- Closes two nested filters in a pool robot and lifts both out.
- Datum: centre of the filters' top rim; x sideways, y rearward, z up, in mm.
- Rim: 204 × 114.8 outside, corners 9. The outer filter has a ledge at each short end, standing out 1, its underside at z −12.
- The basket's long walls, 2 thick, stand 2.7 inside the rim's edge.
- The robot's shut lid is at z 19.5 and must keep the filters down.
- That lid's two hinge arms pass the front wall at x ±6 to ±38, only 1.6 away.
- The filters are lifted out through an opening from x −107 to 107 and y −60 to 62.
- A folding handle turns on two 3 mm pins, 10 long, at z 9; its eyes start at x ±50.2. Folded to either side, its bar lies 42 to 44.5 from the pins, its underside at z 5; a web on the bar reaches out to 52, its underside at z 7.75.
- Lifted brim-full: about 38 N. In use, water pushes the long walls outward.
- Opened by fingertip, in chlorinated water. 20,000 a year.

Clips that are opened every few days need a plastic that bends without cracking, so the lid is polypropylene, 2 mm thick.

- At each end a clip 24 mm wide hooks under the ledge and carries about 19 N. If it ended at its barb, it would stand only 1.4 mm off the filter's wall, which lets in no more than a nail. So each clip runs on 8 mm below its barb and leans out by 1.5 mm there, its foot's outer edge rounded by 1 mm to lead it into the robot's opening; that leaves 2.7 mm to reach behind, past the 0.3 mm of mesh on the filter's wall, and 1 mm to the side of the opening. Whether wet fingertips get a hold there must be tried on a printed lid before the mould is cut.
- The long walls would bow out under the flow. Three lips a side reach 8 mm down outside them. They are 46, 7 and 46 mm wide, and the hinge arms pass between them.
- A hollow grip in the middle, 100 × 16 mm, rises to 0.8 mm under the robot's lid, which so holds the filters down. The handle's pins are pressed into bosses in its ends.
- Two ribs along the grip's long sides lead the lift out to the clips. Two more lie just inside the basket's long walls.
- Two small holes at the top let air out.

Slides free the clips' barbs, shape the outsides of their leaning feet and core the pin holes.

CAD program (build123d, mm):

```python
"""Basket lid, drawn from the middle of the robot's front axle: the brief's datum lies at (0, 232, 154)."""

import math
from build123d import *

WALL = 2.5
DRAFT = 1.0
DEEP_DRAFT = 0.6
TOP_Z = 176
HOOK_T = 1.4
BARB = 0.5
FILTER, FILTER_Z, FILTER_WALL, FILTER_GAP, FILTER_CORNER = (102, 174.6, 289.4), 154, 2, 0.7, 9
BASKET_GRIP, GRIP_GAP = (100, 16), 0.8  # the shut lid holds the filters down by this grip
BAIL_Z = 163
BAIL_REACH = 42
BAIL_H = 8
BAIL_HUB = (7.5, 4)
BAIL_PIN = (3, 10)
VENT_D, VENT_X = 2.5, 30
CLIP_W, CLIP_T, CLIP_L, CLIP_BARB = 24, 1.8, 12, 0.8
CLIP_FOOT = (8, 1.5, 1)  # below the barb: its length, its lean outward and the round of its outer edge
RIM_LIP_T, RIM_LIP_H, RIM_LIP_GAP, RIM_LIP_LEAD = 1.6, 8, 0.2, 0.6
RIM_LIPS = [(-65, 46), (0, 7), (65, 46)]  # middle and width; the hinge arms of the robot's lid pass between them


def tan(degrees):
    return math.tan(math.radians(degrees))


def polygon(points, z=0.0, radius=0.0):
    """A closed outline at height z, with rounded corners."""
    wire = Wire.make_polygon([(x, y, z) for x, y in points])
    return wire.fillet_2d(radius, wire.vertices()) if radius else wire


def inset(points, by):
    """A counter-clockwise polygon with every side moved inward."""
    moved = []
    for a, b, c in zip(points[-1:] + points[:-1], points, points[1:] + points[:1]):
        u, v = Vector(b[0] - a[0], b[1] - a[1]).normalized(), Vector(c[0] - b[0], c[1] - b[1]).normalized()
        way = Vector(-u.Y - v.Y, u.X + v.X) * (by / (1 + u.dot(v)))
        moved.append((b[0] + way.X, b[1] + way.Y, *b[2:]))
    return moved


def rectangle(x0, x1, y0, y1):
    return [(x0, y0), (x1, y0), (x1, y1), (x0, y1)]


def centred(x, y, width, length):
    return rectangle(x - width / 2, x + width / 2, y - length / 2, y + length / 2)


def prism(points, z0, z1, draft=0.0, radius=0.0):
    """A polygon at z0 drawn to z1, narrowing by the draft on the way."""
    less = abs(z1 - z0) * tan(draft)
    if not draft:
        return Solid.extrude(Face(polygon(points, z0, radius)), (0, 0, z1 - z0))
    return Solid.make_loft([polygon(points, z0, radius), polygon(inset(points, less), z1, radius and max(radius - less, 0.3))], ruled=True)


def pin(d, z0, z1, draft=0.0, at=(0, 0)):
    """A round of diameter d at z0 drawn to z1, narrowing by the draft on the way."""
    plane = Plane((*at, z0), x_dir=(0.6, 0.8, 0), z_dir=(0, 0, z1 - z0))
    if not draft:
        return Solid.make_cylinder(d / 2, abs(z1 - z0), plane)
    return Solid.make_cone(d / 2, d / 2 - abs(z1 - z0) * tan(draft), abs(z1 - z0), plane)


def across(points, x0=-220, x1=220):
    """A side view (y, z) drawn across the body from x0 to x1."""
    return Solid.extrude(Face(Wire.make_polygon([(x0, y, z) for y, z in points])), (x1 - x0, 0, 0))


def sideways(shape, side=1):
    """What was drawn in a side view (x: rearward, y: upward, z: outward), set on the right or the left."""
    placed = Plane.YZ.location * shape
    return placed if side > 0 else placed.mirror(Plane.YZ)


def filter_line(depth, z):
    """The outline of the nested filters at height z, so far inside the outer one's outside."""
    half, front, rear = FILTER
    return inset(rectangle(-half, half, front, rear), depth + (FILTER_Z - z) * tan(DEEP_DRAFT))


FILTER_Y = (FILTER[1] + FILTER[2]) / 2
BASKET_DEPTH = FILTER_WALL + FILTER_GAP
LONG_MESH = 2 * (FILTER[0] - FILTER_CORNER - 1)


def hook(root, length, wide, thick=HOOK_T, barb=BARB):
    """A snap arm hanging from z = root, its barb toward +y. Below the barb its foot leans the other way, so that a fingertip gets behind it."""
    t, catch = thick / 2, root - length - 0.2
    (long, lean, rounding), heel = CLIP_FOOT, catch - 2.5
    foot = [(-t + 0.12, heel), (-t + 0.12 - lean, heel - long), (t - 0.3 - lean, heel - long), (t - 0.3, heel)]
    outline = [(-t, root + 0.5), *foot, (t + 0.1 + barb, catch - 0.5), (t + 0.1 + barb, catch), (t, catch), (t, root + 0.5)]
    side_view = Wire.make_polygon([(-wide / 2, y, z) for y, z in outline])
    return Solid.extrude(Face(side_view.fillet_2d(rounding, side_view.vertices().sort_by(Axis.Y)[:1])), (wide, 0, 0))


LEDGE_X = FILTER[0] + CLIP_BARB + 0.2
CLIP_PLACES = [Location((way * (LEDGE_X + CLIP_T / 2), FILTER_Y, 0), 90 * way) for way in (1, -1)]


def basket_grip(wall=0.0):
    wide, long = BASKET_GRIP
    return prism(centred(0, FILTER_Y, wide - 2 * wall, long - 2 * wall), FILTER_Z + 1 - wall, TOP_Z - WALL - GRIP_GAP - wall, 3, 6 - wall)


BAIL_X = BASKET_GRIP[0] / 2 + 0.2
BAIL_PIN_X = BAIL_X + BAIL_HUB[1] - BAIL_PIN[1]
RIM_LIP_REACH = FILTER_Y - FILTER[1] + RIM_LIP_GAP + RIM_LIP_T

with BuildPart() as lid:
    add(prism(filter_line(0, FILTER_Z), FILTER_Z, FILTER_Z + FILTER_WALL, 0, FILTER_CORNER))
    # Lips with a lead-in reach round the long walls of both frames, so that the flow can't push their mouths open
    foot = FILTER_Z - RIM_LIP_H
    add([prism(centred(x, FILTER_Y, wide, 2 * RIM_LIP_REACH), FILTER_Z, FILTER_Z + FILTER_WALL) for x, wide in RIM_LIPS])
    add([prism(centred(x, FILTER_Y + way * (RIM_LIP_REACH - RIM_LIP_T / 2), wide, RIM_LIP_T), FILTER_Z, foot, DRAFT) for x, wide in RIM_LIPS for way in (1, -1)])
    add(prism(filter_line(-RIM_LIP_GAP - RIM_LIP_LEAD, FILTER_Z), foot, foot + RIM_LIP_H / 2, 15), mode=Mode.SUBTRACT)
    add(basket_grip())
    add(basket_grip(FILTER_WALL), mode=Mode.SUBTRACT)
    # Bosses for the bail's pins, a rest for the bail on either side, and two vents at the highest point
    top = TOP_Z - WALL - GRIP_GAP
    add([prism(rectangle(*sorted((side * (BAIL_PIN_X - 1.5), side * (BAIL_X - 2))), FILTER_Y - 2.8, FILTER_Y + 2.8), BAIL_Z - 3.5, top - 1, -DRAFT) for side in (1, -1)])
    add([pin(4, BAIL_Z - BAIL_H / 2, FILTER_Z + 1, -3, (0, FILTER_Y + way * (BAIL_REACH + WALL / 2))) for way in (1, -1)])
    add([cut for side in (1, -1) for cut in (sideways(pin(BAIL_PIN[0] - 0.08, BAIL_PIN_X, BAIL_X, at=(FILTER_Y, BAIL_Z)), side), pin(VENT_D, top - 3, top, at=(side * VENT_X, FILTER_Y)))], mode=Mode.SUBTRACT)
    # Ribs from the grip to the ends carry the full filters; lips inside the basket's long walls, and outside each end a clip, whose foot leans out for a fingertip
    inner = filter_line(BASKET_DEPTH + FILTER_WALL + 1.1, FILTER_Z)
    add([prism(centred(0, y, LONG_MESH, 1.5), FILTER_Z + 1, FILTER_Z - 5, DRAFT) for y in (inner[0][1], inner[2][1], FILTER_Y - BASKET_GRIP[1] / 2 + 1, FILTER_Y + BASKET_GRIP[1] / 2 - 1)])
    add([place * part for place in CLIP_PLACES for part in (hook(FILTER_Z, CLIP_L, CLIP_W, CLIP_T, CLIP_BARB - 0.1), prism(rectangle(-CLIP_W / 2, CLIP_W / 2, -CLIP_T / 2, 5), FILTER_Z, FILTER_Z + FILTER_WALL))])

result = lid.part
```
